Everything that turns in a 1 kW servo motor sits on this piece, which gives 14.3 N m at peak, runs at up to 3000 rpm and takes 700 N across at station -33; stations run rearward from the mounting face. The customer's end is 22 mm across from -58 to -8, with an 8 x 7 x 44 key and an M8 end thread. Behind it come a seal with a 24 mm lip near -4, a 25 mm bearing from 3 to 18 held by a circlip, an end ring with a 36 mm bore from 21 to 23, a 50 mm core of steel sheets with a 36 mm bore from 23 to 73, each with a tab 3.95 mm wide and 1.5 mm high in line with the key, a disc with 8 mm of bore behind the core, a 20 mm bearing from 88 to 102 with its circlip, and an encoder hub with a 1:10 taper, 12 mm at 109, drawn on by an M5 screw; 30,000 a year.

The diameters rise from both ends to one 39 mm collar at station 81, so parts slide on from both sides, and the disc and both bearings stop at shoulders. C45 bar is turned, milled and then ground.

Strength isn't the limit. With the front bearing's centre 43.5 mm behind the load, bending is 700 × 0.0435 = 30 N m, or 20 MPa in the 25 mm journal. Stiffness and the fitted parts set the sizes.

The seal track is 24 mm, so the 25 mm bearing and its circlip pass over without scratching it. Journals are 0.01 mm over size for a light press, and the core's seat is 36.04 mm. A groove 4 mm wide and 1.6 mm deep along that seat takes the sheets' tabs. It lies in line with the keyway, which is 4 mm deep and open at the tip. Cones in both threaded ends serve as grinding centres.

CAD program (OpenSCAD, mm):

```openscad
// Shaft.

$fn = 96;

eps = 0.01;
LEAD_IN = 0.5;
TAP_DRILL = [[5, 4.2], [8, 6.8]];
SEAL_TRACK = 24;
FRONT_BEARING = [25, 52, 15];       // bore, outside diameter, width
REAR_BEARING = [20, 47, 14];
FRONT_BEARING_AT = 3;
REAR_BEARING_AT = 88;
JOURNAL_FIT = 0.01;
RETAINER_AT = FRONT_BEARING_AT + FRONT_BEARING[2];
WAVE_AT = REAR_BEARING_AT + REAR_BEARING[2];
FRONT_CIRCLIP = [23.9, 1.2];        // DIN 471: groove, thickness
REAR_CIRCLIP = [19, 1.2];
CIRCLIP_PLAY = 0.1;
SHAFT_D = 22;
TIP_AT = -58;
SHOULDER_AT = -8;
TIP_CHAMFER = 1;
KEY_W = 8;
KEY_H = 7;
KEY_L = 44;
KEYWAY_DEPTH = 4;
KEYWAY_W = KEY_W - 0.03;            // P9
TIP_THREAD = 8;
TIP_THREAD_L = 16;
TIP_DRILL_L = 22;
TIP_CONE_D = 12.2;
SEAT_D = 36;                        // rotor seat; its straight knurl under core, end ring and disc isn't drawn
SEAT_FIT = 0.04;
COLLAR_D = 39;
COLLAR_W = 2;
SPLINE_W = 4;
SPLINE_DEPTH = 1.6;
FRONT_JOURNAL_AT = 0;
FRONT_ABUTMENT = 31;
REAR_ABUTMENT = 26;
NECK_AT = 105;
NECK_D = 14;
TAPER_AT = 109;                     // 1:10 encoder taper
TAPER_D = 12;
TAPER_L = 10;
TAPER = 0.1;
TAIL_AT = TAPER_AT + TAPER_L;
TAIL_THREAD = 5;
TAIL_THREAD_L = 13;
TAIL_DRILL_L = 16;
TAIL_CONE_D = 6.5;
CORE_AT = 23;
CORE_L = 50;
CORE_END = CORE_AT + CORE_L;
END_RING_T = 2;
DISC_T = 10;
DISH_DEPTH = 2;
COLLAR_AT = CORE_END + DISC_T - DISH_DEPTH;

FRONT_JOURNAL = (FRONT_BEARING[0] + JOURNAL_FIT) / 2;
REAR_JOURNAL = (REAR_BEARING[0] + JOURNAL_FIT) / 2;
SEAT_R = (SEAT_D + SEAT_FIT) / 2;
SEAT_AT = CORE_AT - END_RING_T - 1;
SPLINE_FLOOR = SEAT_D / 2 - SPLINE_DEPTH;
SPLINE_TO = CORE_END + 0.5;
FRONT_CLIP_AT = FRONT_BEARING_AT - FRONT_CIRCLIP[1];

// (radius, z) corners, from the tip to the tail
SHAFT_FRONT = [
    [SHAFT_D / 2 - TIP_CHAMFER, TIP_AT],
    [SHAFT_D / 2, TIP_AT + TIP_CHAMFER],
    [SHAFT_D / 2, SHOULDER_AT],
    [SEAL_TRACK / 2 - 0.3, SHOULDER_AT],
    [SEAL_TRACK / 2, SHOULDER_AT + 1],
    [SEAL_TRACK / 2, FRONT_JOURNAL_AT - 1],
    [FRONT_JOURNAL, FRONT_JOURNAL_AT],
    [FRONT_JOURNAL, RETAINER_AT],
    [FRONT_ABUTMENT / 2, RETAINER_AT],
    [FRONT_ABUTMENT / 2, SEAT_AT],
    [SEAT_R - LEAD_IN, SEAT_AT],
    [SEAT_R, SEAT_AT + 1],
    [SEAT_R, COLLAR_AT],
    [COLLAR_D / 2, COLLAR_AT]
];
SHAFT_REAR = [
    [COLLAR_D / 2, COLLAR_AT + COLLAR_W],
    [REAR_ABUTMENT / 2, COLLAR_AT + COLLAR_W],
    [REAR_ABUTMENT / 2, REAR_BEARING_AT],
    [REAR_JOURNAL, REAR_BEARING_AT],
    [REAR_JOURNAL, NECK_AT - LEAD_IN],
    [REAR_JOURNAL - LEAD_IN, NECK_AT],
    [NECK_D / 2, NECK_AT],
    [NECK_D / 2, TAPER_AT - 1],
    [TAPER_D / 2, TAPER_AT],
    [(TAPER_D - TAPER * (TAPER_L - LEAD_IN)) / 2, TAIL_AT - LEAD_IN],
    [(TAPER_D - TAPER * TAPER_L) / 2 - LEAD_IN, TAIL_AT]
];

// Half section of a blind tapped hole from z = 0 downward, with the drill's point.
module tapped(size, thread, drilled) {
    core = lookup(size, TAP_DRILL) / 2;
    polygon([
        [0, 0], [size / 2, 0], [size / 2, -thread], [core, -thread],
        [core, -drilled], [0, -drilled - core * tan(20)]
    ]);
}

module clip_groove(shaft, circlip, start) {
    groove = circlip[0];
    thickness = circlip[1];
    translate([groove / 2, start])
        square([shaft - groove / 2, thickness + CIRCLIP_PLAY]);
}

// A tapped centre hole with its 60 degree cone, from z = 0 downward.
module centre_hole(size, thread, drilled, mouth) {
    rotate_extrude() {
        tapped(size, thread, drilled);
        polygon([[0, eps], [mouth / 2, eps], [mouth / 2, 0], [0, -mouth / 2 / tan(30)]]);
    }
}

module key_outline(width, overrun = 0) {
    length = KEY_L - KEY_W / 2 + overrun;
    translate([0, TIP_AT + KEY_L - KEY_W / 2]) {
        circle(d = width);
        translate([-width / 2, -length])
            square([width, length]);
    }
}

// Extrudes an (x, z) outline from y = floor_at outward.
module cut_from(floor_at, height) {
    translate([0, floor_at + height, 0])
        rotate([90, 0, 0])
            linear_extrude(height)
                children();
}

difference() {
    rotate_extrude()
        difference() {
            polygon(concat([[0, TIP_AT]], SHAFT_FRONT, SHAFT_REAR, [[0, TAIL_AT]]));
            clip_groove(FRONT_BEARING[0], FRONT_CIRCLIP, FRONT_CLIP_AT - CIRCLIP_PLAY);
            clip_groove(REAR_BEARING[0], REAR_CIRCLIP, WAVE_AT);
        }

    translate([0, 0, TIP_AT])
        rotate([180, 0, 0])
            centre_hole(TIP_THREAD, TIP_THREAD_L, TIP_DRILL_L, TIP_CONE_D);
    translate([0, 0, TAIL_AT])
        centre_hole(TAIL_THREAD, TAIL_THREAD_L, TAIL_DRILL_L, TAIL_CONE_D);

    // keyway
    cut_from(SHAFT_D / 2 - KEYWAY_DEPTH, KEY_H)
        key_outline(KEYWAY_W, overrun = 1);

    // spline groove in the rotor seat
    cut_from(SPLINE_FLOOR, 2 * SPLINE_DEPTH)
        hull()
            for (z = [RETAINER_AT, SPLINE_TO])
                translate([0, z])
                    circle(d = SPLINE_W);
}
```
